Between a delivery robot's tray support and the aluminium upright that carries it lies a plastic lining, which must not be squeezed. A spacer has to bridge the gap through a window in it.

Positions are from the window's centre:
- window 44.5 mm wide and 27 mm high, corners R1, in a lining 2.5 mm thick that lies on the upright;
- two M6 screws, 15 mm each side and 4 mm below;
- two 5 mm dowels, 15 mm each side and 6 mm above, each reaching 5 mm into the upright and loaded there with up to 1.3 kN across its axis;
- the support is a 4 mm steel web, whose lower edge lies 12 mm below, and should clear the lining by about 0.5 mm;
- spacer and support are joined for good before coating;
- the lining may shift 1.2 mm up or down with temperature.

Needed: 12,000 a year.

The gap sets the thickness: 2.5 mm of lining plus 0.5 mm of air makes 3 mm, a stock sheet. S235 welds readily to the steel support, so two tacks hold the pad, and a laser cuts it flat with no further forming. The tacks go on the lower edge, where pad and support end level, and are ground flush: a bead in the corner round the pad would stand higher than the 0.5 mm of air and press on the lining.

At 43 × 24 mm it nearly fills the window, which gives the screws a broad seat. It leaves 0.75 mm at each side and 1.5 mm above and below, more than the 1.2 mm that the lining moves.

The screw holes are 6.6 mm. The dowel holes are reamed to 5 mm in one go with the support, so both sheets hold the dowel: 7 mm of steel in all, and 1,300 / (5 × 7) = 37 MPa of bearing pressure on average. The upright loads the dowel about 2.5 mm beyond the pad, though, which is 6 mm from the middle of the steel, and this lever adds 6 × 1,300 × 6 / (5 × 7²) = 191 MPa at the pad's face. The peak of 228 MPa stays just under the 235 MPa at which S235 yields. Between a screw hole and the dowel hole above it, 4.2 mm of metal remain.

The model, in OpenSCAD:

```openscad
// Support pad. Tack-welded to the support, it reaches through the inner panel to the upright.

$fn = 96;

CLEAR_6 = 6.6;
SUPPORT_PAD_DROP = 22;
SUPPORT_SCREW_DROP = 26;
DOWEL_DROP = 16;
DOWEL_D = 5;
SUPPORT_PAD = [43, 24, 2];  // width, height, corner radius
SUPPORT_PAD_T = 3;
SCREW_PORTS = [-15, 15];
eps = 0.01;

module oblong(width, height, radius) {
    offset(r = radius)
        square([width - 2 * radius, height - 2 * radius], center = true);
}

difference() {
    linear_extrude(height = SUPPORT_PAD_T)
        oblong(SUPPORT_PAD[0], SUPPORT_PAD[1], SUPPORT_PAD[2]);

    for (hole = [[SUPPORT_SCREW_DROP, CLEAR_6], [DOWEL_DROP, DOWEL_D]], x = SCREW_PORTS)
        translate([x, SUPPORT_PAD_DROP - hole[0], -eps])
            cylinder(d = hole[1], h = SUPPORT_PAD_T + 2 * eps);
}
```
